- Backs the safety edge across one end of an outdoor robot, and takes the push when it drives into something.
- Datum: the robot's centre line and the bar's mid-height.
- Safety edge: 550 mm long and 25 mm high, glued to the front. Its 6.5 mm lead sleeve enters the stay at +62 mm.
- Two hollow stays, 25 mm square, are welded to the back at ±62 mm.
- Four M6 screws behind the bar hold the bumper to the robot, at ±38 mm (4.5 mm low) and ±81.5 mm (0.5 mm low). A 5 mm hexagon key must reach them from the front before the edge is glued on.
- Steered wheel motors pass 3 mm behind the bar.
- Ends are closed by others; allow 2 mm each within the 550 mm.
- 2.1 kN may act backward on one tip.
- 400 a year.

A 25 × 25 mm square tube matches the safety edge and the stays, and its flat front suits the adhesive. Sawn to 546 mm, it leaves 2 mm at each end for the closures.

Five 7 mm holes pass through both walls: four for the key, one for the lead sleeve. They cut the walls that bending loads most, so the outer hole decides the section. The tip is 273 - 81.5 = 191.5 mm away, and 2.1 kN gives 402 N m. With a 3 mm wall and the 6 mm corners usual in cold-formed tube of this size, about 1,060 mm³ of section modulus is left there, so the stress is about 380 MPa.

S355 would carry that only with sharper corners of 4 mm, and then by just 4 %. With the real ones an S355 bar yields near 2.0 kN, about 6 % short of the need, and S235 would bend sooner still. So the tube is S420MH, which yields near 2.3 kN, about 11 % above the need, and welds to the stays as well as S355 does. A deeper tube would foul the motors behind or push the safety edge further out, so I accept a bar that bends in a worse collision and can be replaced with its stays.

CAD program (FreeCAD, mm):

```python
"""Bumper bar. From its centre, x points to the safety edge, y up and z along the bar; the brief's +62 mm is z = -62."""

import FreeCAD as App
import Part
from FreeCAD import Vector

BUMPER_Z = 140.5
BUMPER_L = 550
BAR, BAR_T, BAR_R = 25, 3, 6  # cold-formed tube, S420MH: S355 would yield under the push on a tip
STAY_Y = 62
PLUG_T = 2
BUMPER_SCREWS = [(s * y, z) for s in (-1, 1) for y, z in ((38, 136), (81.5, 140))]
EDGE_LEAD = (STAY_Y, BUMPER_Z)  # the safety edge's lead runs inside one stay
BAR_L = BUMPER_L - 2 * PLUG_T
KEY_HOLE_D = 7  # a driver passes through the bar before the rubber goes on
BAR_HOLES = [(z - BUMPER_Z, -y) for y, z in (*BUMPER_SCREWS, EDGE_LEAD)]


def rounded_bar(width, radius):
    box = Part.makeBox(width, width, BAR_L, Vector(-width / 2, -width / 2, -BAR_L / 2))
    return box.makeFillet(radius, [e for e in box.Edges if e.Length > 2 * width])


bar = rounded_bar(BAR, BAR_R).cut(rounded_bar(BAR - 2 * BAR_T, BAR_R - BAR_T))
holes = [
    Part.makeCylinder(KEY_HOLE_D / 2, 2 * BAR, Vector(-BAR, *at), Vector(1, 0, 0))
    for at in BAR_HOLES
]
bar = bar.cut(holes)

result = bar
Part.show(result)
```
